This part carries the load of a leg brace from the knee joint to the ankle joint. Datum: knee axis, y up, z outward; everything is centred on x -6.

Knee end: a pocket 16 mm wide and 5 deep, floor at z 2, open outward, from y -32 (closed) to -61. It has M5 threads at y -40.5 and -52.5. Ankle end: a pocket of the same width and depth, floor at z -7, open toward the leg, from y -377 (closed) to -356, with one M5 thread at y -368. All screws are countersunk. The pockets have 2 mm corners in plan and a 1.5 mm radius along the floor.

The knee brings 60 N m and the ankle 40 N m, both in the plane of walking. In between, a plastic shell is glued to the outer face. Sweat and rain. We need 100 a year.

The moments act across the 16 mm width, which suits a flat bar on edge. At a countersunk hole the modulus is 174 mm³, so 60 N m make 345 MPa. Annealed stainless would yield at about 210; spring-hard 301 does not, and it stands sweat.

One piece, 341 mm tall, has no joint to work loose. The two pockets lie 14 mm apart in z, so the bar has two cold bends of 2.8 degrees, at y -65 and -352, each 4 mm outside its pocket. Both ends stay straight and seat fully.

The edges are ground to 15.9 mm for the pockets and rounded to 1.5 mm, like the radius along their floors. Each end stops 2 mm short of the closed end, clear of its corners. The knee's two holes are countersunk from outside and the ankle's from the leg side.

CAD program (CadQuery, mm):

```python
"""Lower bar."""

import cadquery as cq

SHANK_LENGTH = 390
BAR_X = -6  # the bars run ahead of the knee axis
BAR_T = 5
BAR_BEND_R = 25
LOWER_BAR_EDGE = 1.5  # it fills the rounded roots of its two pockets
POCKET_R = 2
BAR_GROUND = 15.9  # the edges of a bar are ground to fit its pockets
BAR_HOLES = (8.5, 20.5)  # from the pocket's closed end
BAR_CLEAR = 5.3
BAR_SINK = 11.2
LOWER_BAR_KINK = 4  # beyond each pocket; one bar from knee to ankle, as plastic sheet is weaker than carbon
ARM_END = -61
ARM_OUT = 7
LOWER_POCKET = -32
ANKLE_TOP = 34
ANKLE_IN = -12
ANKLE_BAR_HOLE = 22
ANKLE_POCKET = 13

line = [
    (LOWER_POCKET - POCKET_R, ARM_OUT - BAR_T / 2),
    (ARM_END - LOWER_BAR_KINK, ARM_OUT - BAR_T / 2),
    (ANKLE_TOP + LOWER_BAR_KINK - SHANK_LENGTH, ANKLE_IN + BAR_T / 2),
    (ANKLE_POCKET + POCKET_R - SHANK_LENGTH, ANKLE_IN + BAR_T / 2),
]
screws = [(LOWER_POCKET - along, ARM_OUT, 1) for along in BAR_HOLES] + [
    (ANKLE_BAR_HOLE - SHANK_LENGTH, ANKLE_IN, -1)
]

points = [cq.Vector(BAR_X, y, z) for y, z in line]
path = cq.Wire.makePolygon(points).fillet(BAR_BEND_R)
section = cq.Sketch().rect(BAR_GROUND, BAR_T).vertices().fillet(LOWER_BAR_EDGE)

part = (
    cq.Workplane(cq.Plane(points[0], xDir=(1, 0, 0), normal=points[1] - points[0]))
    .placeSketch(section)
    .sweep(path)
)

for y, z, way in screws:
    seat = cq.Plane((BAR_X, y, z), xDir=(1, 0, 0), normal=(0, 0, way))
    part = (
        part.copyWorkplane(cq.Workplane(seat))
        .pushPoints([(0, 0)])
        .cskHole(BAR_CLEAR, BAR_SINK, 90, depth=BAR_T + 1)
    )

result = part
```
